A mesh disc in the underside of a window cleaning robot sprays water on the glass. This part brings the water down to the disc from a porous sheet on the tank's floor. Heights are from the disc's upper face, on its axis.

- 0 to 1.2 mm: a soft seat with a 9 mm bore.
- 1.2 to 8.2 mm: the tank's neck, with an 11.6 mm bore.
- 8.2 to 10.2 mm: the porous sheet, with a 7.8 mm hole.
- A post, 2.4 mm across, ends at 9.8 mm above the disc, and sinks by a further 0.35 mm as the tank is welded.
- It must carry 1 ml a minute with the robot lying any way on an upright pane.
- The disc vibrates at 108 kHz and must not be loaded hard.
- Tap water with a little cleaner; 100,000 a year.

Water has to climb when the robot lies the wrong way up, so the part needs fine pores along its whole length. Polyester felt has them, doesn't rot, and is soft enough to touch a vibrating disc. Whether it passes 1 ml a minute is to be tested.

The plug is a plain cylinder punched from thick felt. At 8.6 mm across it passes the 9 mm seat without pushing it aside, and is 0.8 mm larger than the hole in the porous sheet. It therefore sits tight there, and water crosses from one to the other round the whole edge.

Its length is 10 mm. After the weld the post ends at 9.45 mm, so it presses the felt by 0.55 mm, or under 6%. This keeps the lower end on the disc in every position with only a light load. Both ends are flat and alike, and it can't be fitted the wrong way round.

The model, in FreeCAD:

```python
"""Wick plug."""

import FreeCAD as App
import Part
from FreeCAD import Vector

WICK_PLUG_D = 8.6
WICK_PLUG_L = 10


def rod(d, z0, z1):
    return Part.makeCylinder(d / 2, z1 - z0, Vector(0, 0, z0))


plug = rod(WICK_PLUG_D, 0, WICK_PLUG_L)

result = plug
Part.show(result)
```
